Two hydraulic cylinders lift a stone saw's cutting head. Keep slurry off their polished rods; 120 covers a year.

Take the top of the head's plate as zero. The 28 mm rod is fixed there and rises into a fixed cylinder barrel of 60 mm outside diameter.

- Head down: the barrel's lower end is at 415 mm.
- Head up: it is at 35 mm, and the underside of the carriage's roof is at 485 mm.
- On the way the cover passes through 76 mm holes, concentric with the rod.

The rod must be covered at every height. Water that gets in must get out again. Nothing loads the cover except splashes and a careless hand, and it should not need replacing.

Rubber bellows would cover the rod but wear out in grit. A rigid tube that telescopes over the barrel has nothing to wear, and there is room for one.

It is 70 x 3 mm steel tube, sawn to 430 mm and welded upright on the plate. The 64 mm bore clears the barrel by 2 mm all round, and the outside clears the carriage's holes by 3 mm.

The length must exceed 415 mm to cover the rod with the head down, and stay below 485 mm with the head up. At 430 mm it overlaps the barrel by 15 mm at the bottom of the stroke and keeps 55 mm free at the top.

A notch in the tube's lower end, 10 mm wide and 8 mm high, drains it right down to the plate; the weld is left out across it. A 6.6 mm hole, 10 mm above the plate, would fall short: its lower edge would be at 10 - 3.3 = 6.7 mm, and water would stay that deep round the rod's foot. S235 welds to the plate and is painted black.

The model, in build123d:

```python
"""Rod boot."""

from build123d import *

X, Y, Z = Vector(1, 0, 0), Vector(0, 1, 0), Vector(0, 0, 1)
BOOT = (70, 3, 430)


def at(x=0, y=0, z=0, up=Z, along=None):
    """A place whose own z points up, and whose own x points along."""
    return Location(Plane((x, y, z), x_dir=along or (Y if abs(up.X) > 0.9 else X), z_dir=up))


def outline(*corners):
    """A polygon; a corner with a third number is rounded to it."""
    face = Face(Wire.make_polygon([c[:2] for c in corners]))
    for x, y, radius in (c for c in corners if len(c) == 3):
        face = face.fillet_2d(radius, [face.vertices().sort_by_distance((x, y, 0))[0]])
    return face if face.normal_at().Z > 0 else -face


def turned(outside, inside=(), start=0, lead=1.0):
    """The half section of a round piece: steps (diameter, z at their end), with a lead-in on every edge."""
    def run(steps):
        return [p for (d, z), (_, z0) in zip(steps, [(0, start), *steps]) for p in ((d / 2, z0), (d / 2, z))]
    ring = [Vector(p) for p in run(outside) + run(inside or [(0, outside[-1][1])])[::-1]]
    corners = []
    for a, b, c in zip(ring[-1:] + ring, ring, ring[1:] + ring[:1]):
        size = min(lead, 0.4 * (b - a).length, 0.4 * (c - b).length)
        sharp = lead and b.X > 0 and (b - a).cross(c - b).Z > 0
        corners += [b + (a - b).normalized() * size, b + (c - b).normalized() * size] if sharp else [b]
    return Plane.XZ * outline(*(tuple(c)[:2] for c in corners))


with BuildPart() as piece:
    revolve(turned([(BOOT[0], BOOT[2])], [(BOOT[0] - 2 * BOOT[1], BOOT[2])], lead=0), Axis.Z)
    with Locations(at(y=BOOT[0] / 2)):
        Box(10, 20, 2 * 8, mode=Mode.SUBTRACT)  # drain notch, 8 high from the plate; the weld is left out across it

result = piece.part
```
